This part grips the pipette in the nose of a pipette controller and holds the first barrier against overfilling. Measure up from the nose's tip.

Pipette mouth ends are 4.8 to 8 mm. The nose guides the part in a 14.6 mm bore up to 5.5 mm; above that its inside widens from 18.3 mm to 27 mm at 34 mm. A filter sits on top: disc face at 45 mm, spigot 6.4 to 6.6 mm in diameter reaching down to 35.5 mm. A PTFE check valve hangs inside: disc 3.6 x 1 mm, neck 1.4 x 2.5 mm, bead 3 mm wide and 1.9 mm high. It must pass air while hanging and shut when liquid lifts it by 1 mm.

Users push with up to 25 N. It is steamed at 121 °C. Volume is 30,000 a year.

Silicone stands the steam and stretches over every pipette. It is compression moulded; two core pins meet at the web that holds the check valve.

The mouth narrows from 9.3 to 4.3 mm over 22 mm, so an 8 mm end touches at 5.7 mm and a 4.8 mm end at 19.8 mm. A 3 mm shoulder at 23 mm keeps thin pipettes 5.5 mm below the valve's disc.

The web is 1.5 mm thick with a 2.3 mm hole, which leaves the valve its 1 mm of lift. The disc overlaps the hole by 0.65 mm all round. A slot across the web's top lets air pass under the hanging bead.

The body is 15 mm in diameter, a light squeeze in the nose's bore. Six fins centre it higher up and leave room between them for the rubber to swell. The top bore is 5.8 mm, so it grips the spigot, and the end face passes the push to the filter.

The model, in OpenSCAD:

```openscad
// Adapter. z points up; the nose's tip, from which the brief measures, lies at z = -59.

$fn = 96;

CONE_R = 17;
CONE_TOP = 14.5;
TIP_R = 10.2;
NOSE_L = 59;
NOSE_WALL = 1.9;
// serological pipette nose
MOUTH_D = 9.3;
THROAT_D = 4.3;
GRIP_L = 22;
// thin pipettes end on this shoulder, well short of the check valve
STOP_D = 3;
STOP_Z = -36;
POPPET_ROOM = 4.5;
ADAPTER_R = 7.5;
GUIDE_L = 5.5;
FIN_TOP = -25;
WEB_Z = -27;
WEB = 1.5;
SEAT_D = 2.3;
LIFT = 1;
POPPET_T = 1;
FILTER_Z = -12;
SPOUT_D = 6.6;
eps = 0.01;

function nose_bore(z) =
    TIP_R - NOSE_WALL + (CONE_R - TIP_R) * (z + NOSE_L) / (NOSE_L - CONE_TOP);

floor = GUIDE_L - NOSE_L;
top = FILTER_Z - 2;
seat = WEB_Z - WEB;
room = seat - LIFT - POPPET_T - 0.5;

module fins() {
    translate([0, 0, floor])
        intersection() {
            linear_extrude(FIN_TOP - floor)
                for (a = [0, 120, 240])
                    rotate(a) square([2 * CONE_R, 1.6], center = true);
            cylinder(h = FIN_TOP - floor, r1 = nose_bore(floor) + 0.2, r2 = nose_bore(FIN_TOP) + 0.2);
        }
}

module bore() {
    rotate_extrude()
        polygon([
            [0, -NOSE_L - eps],
            [MOUTH_D / 2, -NOSE_L - eps],
            [MOUTH_D / 2, -NOSE_L],
            [THROAT_D / 2, GRIP_L - NOSE_L],
            [THROAT_D / 2, STOP_Z],
            [STOP_D / 2, STOP_Z],
            [STOP_D / 2, room - 0.7],
            [POPPET_ROOM / 2, room],
            [POPPET_ROOM / 2, seat],
            [SEAT_D / 2, seat],
            [SEAT_D / 2, WEB_Z],
            [SPOUT_D / 2 - 0.4, WEB_Z],
            [SPOUT_D / 2 - 0.4, top + eps],
            [0, top + eps]
        ]);
}

module adapter() {
    difference() {
        union() {
            fins();
            translate([0, 0, -NOSE_L]) cylinder(h = top + NOSE_L, r = ADAPTER_R);
        }
        bore();
        // air passes under the hanging check valve
        translate([-5.2 / 2, -1.4 / 2, WEB_Z - 0.7]) cube([5.2, 1.4, 0.7 + eps]);
    }
}

adapter();
```
